Close the gearbox of a robot's drive wheel. The box is also the wheel's swing arm, and your part carries the arm's outer pivot. Datum: motor axis (0,0), x toward the wheel, z outward from the motor's face; mm.

The case is open at z 16.5, its outline 18.3 round (0,0) and (56.7,0), with screw bosses for 2.2 screws at (-10.6,±10.6) and (70.3,±13.6). Gear pins, 2 in diameter, stand at (18.9,0) and (37.8,0) and end at z 18.8; their gears end at z 9.3 and 15.8. The wheel's 5 mm axle at (56.7,0) runs in a bronze bush, 8 outside, 3 long, from z 15.8.

The arm swings 27 degrees in a split bearing of 8.4 bore on the motor axis, beyond the well's wall at z 20.3. That wall limits all else. Tyre load and gear force put up to 50 N on the bush. Inside is grease. Two per robot, 200,000 a year.

Grease rules out ABS, which would crack; glass-filled PBT stands it and holds the gear centres. The cover is a flat 2 mm plate with all its features along one pull, so the mould needs no slide, and one shape serves both sides of the robot.

The bush is pressed 0.05 mm tight into a 7.95 mm seat from inside, against a 1 mm shoulder. The seat stands in a 12 mm boss, as the plate alone is thinner than the bush is long.

Each gear pin ends in a blind seat, so it cannot walk out. The first seat reaches down to z 9.5, just over its gear, and supports the pin close to the load.

The pivot is a hollow 8 mm trunnion to z 23, cored 4.4 mm so that it has no thick root. A 12 mm shoulder at z 20 leaves 0.3 mm to the well's wall and keeps the arm from shifting sideways. Screw heads are sunk 0.8 mm.

The model, in CadQuery:

```python
"""Arm cover."""

import cadquery as cq

DRAFT = 0.6
THIN = 2.0  # inner mouldings
SMALL_BOSS = 4.8
SMALL_CLEAR = 2.5
MODULE = 0.7
PINION = 11
WHEEL = 43
CENTRES = MODULE * (PINION + WHEEL) / 2
FIRST_STAGE, STAGE_GAP, OVERLAP = 2.5, 0.5, 0.3  # a pinion is wider than its wheel by the overlap
FACES = (2.5, 3.5, 6)
CASE_R = 18.3
CASE_DEPTH = 16.5
PIN = 2
PIN_L = 18
PIN_FOOT = 0.8
BUSH_L = 3
BUSH_WALL = 1.5
BUSH_GRIP = 0.05
ARM = 3 * CENTRES
ARM_X = 125
AXLE_D = 5
ARM_TRAIN = [(k * CENTRES, 0) for k in range(4)]
ARM_SCREWS = [(-10.6, 10.6), (-10.6, -10.6), (ARM + 13.6, 13.6), (ARM + 13.6, -13.6)]
TRUNNION_D = 8
WHEEL_WELL = (104.2, 145.3, -38, 76)


def discs(d, places, start, end, draft=0):
    """Round bosses or holes along z that narrow from start to end by the draft."""
    plane = cq.Workplane("XY", origin=(0, 0, start))
    return plane.pushPoints(places).circle(d / 2).extrude(end - start, taper=draft)


def stage_z(k, faces=FACES):
    return FIRST_STAGE + sum(faces[:k]) + k * STAGE_GAP


def stage_top(k, faces=FACES):
    return stage_z(k, faces) + faces[k]


OUTER_BUSH = stage_top(2) + OVERLAP


def seat_d(bore):
    return bore + 2 * BUSH_WALL - BUSH_GRIP


top = CASE_DEPTH + THIN
pivot = [(0, 0)]

# plate, bosses and trunnion
p = (
    cq.Workplane("XY", origin=(0, 0, CASE_DEPTH))
    .center(ARM / 2, 0)
    .slot2D(ARM + 2 * CASE_R, 2 * CASE_R)
    .extrude(THIN)
    .union(discs(SMALL_BOSS + 0.4, ARM_SCREWS[2:], CASE_DEPTH, top))
    .union(discs(12, ARM_TRAIN[3:], OUTER_BUSH, top + 1.3))
    .union(discs(12, pivot, top, WHEEL_WELL[1] - 0.3 - ARM_X))
    .union(discs(TRUNNION_D, pivot, top, 148 - ARM_X, 0.55))
    .cut(discs(4.4, pivot, CASE_DEPTH, 146.5 - ARM_X, DRAFT))
)

# bush seat: open toward the gear, with a shoulder behind it
p = p.cut(discs(seat_d(AXLE_D), ARM_TRAIN[3:], OUTER_BUSH, OUTER_BUSH + BUSH_L))
p = p.cut(discs(AXLE_D + 1.2, ARM_TRAIN[3:], OUTER_BUSH, OUTER_BUSH + 10))

# screw holes and the recesses for their heads
p = (
    p.cut(discs(SMALL_CLEAR, ARM_SCREWS, CASE_DEPTH, top))
    .cut(discs(4.6, ARM_SCREWS[:2], top, top - 0.8))
    .cut(discs(5.8, ARM_SCREWS[2:], top, top - 0.8))
)

# a blind seat for the pin of each step gear
for k, at in enumerate(ARM_TRAIN[1:-1]):
    p = p.union(discs(5, [at], CASE_DEPTH, stage_top(k + 1) + OVERLAP + 0.2, DRAFT))
p = p.union(discs(5, ARM_TRAIN[1:-1], top, PIN_FOOT + PIN_L + 1))
p = p.cut(discs(PIN + 0.02, ARM_TRAIN[1:-1], 0, PIN_FOOT + PIN_L + 0.1))

result = p
```
